Please design the floor of the serving chamber in our ice cream kiosk. Mix, jam and wash water land on it, and staff lean on it with about 200 N while wiping.

Measure x from the kiosk's middle, y back from the frame's front and z from the floor's top. Door posts have their inner faces at x = ±368.5, each with an M5 thread at y 15, z -15. The side panels behind them stand in the same planes. Rear posts have their front faces at y 309.5, with M5 threads at x ±353.5, z +20. The chamber's back wall stands in that plane and starts at z +35.

A swinging column comes up at x -102, y 38. Its 70 mm bearing housing sits below the floor, and the whole unit must slide out forwards with the floor in place. A separate cover closes that gap, held from the front by M4 screws at x -149 and -55, z -15. Keep within 30 mm below the top. 120 a year.

Food, water and daily wiping call for stainless 304. The floor is one 1.5 mm blank, laser cut and bent, 735 mm wide and 308.5 mm deep. The gap between the door posts is 737 mm, and a floor of that width would have no play and might not go in between welded posts. This one has 1 mm on each side, filled by a 1 mm washer between lip and post at each side screw.

At the back it turns up 35 mm to meet the wall's lower edge, so the joint lies well above any puddle. Front and sides turn down 28 mm. Those lips stiffen the sheet and give the side screws a face to pull against the posts. The rear screws go through the upstand, 20 mm above the floor.

The turned-down sides and the 3 mm notches at the corners would let mix and wash water run into the machinery below. Both are therefore sealed to the side panels and posts with a bead of food-grade silicone, run from inside the chamber once the side panels are on, since these are fitted after the floor. The round of the bend leaves the bead a groove 4 mm wide at the top. It also runs up the ends of the upstand, which stop 4 mm short of the panels. Whoever takes a side panel off must cut the bead and run a new one.

The column's opening is a slot 74 mm wide, which leaves 2 mm on each side of the housing. It runs out through the front lip, since a closed hole would trap the unit. That cut interrupts the lip, and the screwed-on cover bridges it again.

The cover's two M4 threads are clinch nuts in the front lip, because 1.5 mm of sheet can't hold a thread that is undone for service.

The model, in CadQuery:

```python
"""Chamber floor. x and z are the brief's; y is measured from the kiosk's middle, so the frame's front lies at y -318."""

import cadquery as cq

CLEAR = {3: 3.4, 4: 4.5, 5: 5.5, 6: 6.6, 8: 9}  # clearance holes, ISO 273
CLINCH = {3: 4.2, 4: 5.4, 5: 6.4, 6: 8.7}  # holes for self-clinching nuts
CABINET_W = 740
PANEL_T = 1.5
TUBE = 30
CABINET_Y = -318
FRAME_X = CABINET_W / 2 - PANEL_T
RAIL_X = FRAME_X - TUBE / 2
POST_Y = CABINET_Y + TUBE / 2
MID_Y = 6.5
DECK_SCREW_Z = 320
PIVOT = (-102, -280)
HOUSING_D = 70
DECK_Z, DECK_T, DECK_LIP, DECK_UPSTAND = 300, 1.5, 28, 35
DECK_SIDE_Z = DECK_Z - 15
DECK_Y = CABINET_Y + 1
DECK_PLAY = 1  # to each door post; a washer fills it at the side screw
DECK_SLOT = HOUSING_D + 4
COLLAR_SCREWS = [(PIVOT[0] + s * 47, DECK_SIDE_Z) for s in (-1, 1)]
WALL_BACK = MID_Y - TUBE / 2

front, half = DECK_Y, FRAME_X - DECK_PLAY
bend = 2 * DECK_T  # outside radius of the folds; the inside radius is DECK_T
flat = half - bend

# Floor with the upstand at the back and the lip at the front
floor = (
    cq.Workplane("YZ")
    .moveTo(WALL_BACK - DECK_T, DECK_UPSTAND)
    .lineTo(WALL_BACK - DECK_T, DECK_T)
    .tangentArcPoint((WALL_BACK - bend, 0), relative=False)
    .lineTo(front + bend, 0)
    .tangentArcPoint((front, -bend), relative=False)
    .lineTo(front, -DECK_LIP)
    .lineTo(front + DECK_T, -DECK_LIP)
    .lineTo(front + DECK_T, -bend)
    .tangentArcPoint((front + bend, -DECK_T), relative=False)
    .lineTo(WALL_BACK - bend, -DECK_T)
    .tangentArcPoint((WALL_BACK, DECK_T), relative=False)
    .lineTo(WALL_BACK, DECK_UPSTAND)
    .close()
    .extrude(flat, both=True)
)

# Silicone seals the sides and the corner notches once the side panels are on
sides = (
    cq.Workplane("XZ", origin=(0, front + bend, 0))
    .moveTo(half, -DECK_LIP)
    .lineTo(half, -bend)
    .tangentArcPoint((flat, 0), relative=False)
    .lineTo(-flat, 0)
    .tangentArcPoint((-half, -bend), relative=False)
    .lineTo(-half, -DECK_LIP)
    .lineTo(-half + DECK_T, -DECK_LIP)
    .lineTo(-half + DECK_T, -bend)
    .tangentArcPoint((-flat, -DECK_T), relative=False)
    .lineTo(flat, -DECK_T)
    .tangentArcPoint((half - DECK_T, -bend), relative=False)
    .lineTo(half - DECK_T, -DECK_LIP)
    .close()
    .extrude(-(WALL_BACK - front - 2 * bend))
)

# Slot for the housing, open to the front
slot_end = cq.Workplane("XY").center(*PIVOT).circle(DECK_SLOT / 2).extrude(-DECK_T)
slot_mouth = cq.Workplane("XY", origin=(PIVOT[0] - DECK_SLOT / 2, front, -DECK_LIP)).box(
    DECK_SLOT, PIVOT[1] - front, DECK_LIP, centered=False
)

# Screw holes
collar_holes = (
    cq.Workplane("XZ", origin=(0, front, 0))
    .pushPoints([(x, z - DECK_Z) for x, z in COLLAR_SCREWS])
    .circle(CLINCH[4] / 2)
    .extrude(-DECK_T)
)
back_holes = (
    cq.Workplane("XZ", origin=(0, WALL_BACK, 0))
    .pushPoints([(s * RAIL_X, DECK_SCREW_Z - DECK_Z) for s in (-1, 1)])
    .circle(CLEAR[5] / 2)
    .extrude(DECK_T)
)
side_holes = (
    cq.Workplane("YZ")
    .center(POST_Y, DECK_SIDE_Z - DECK_Z)
    .circle(CLEAR[5] / 2)
    .extrude(half, both=True)
)

result = (
    floor.union(sides)
    .cut(slot_end)
    .cut(slot_mouth)
    .cut(collar_holes)
    .cut(back_holes)
    .cut(side_holes)
)
```
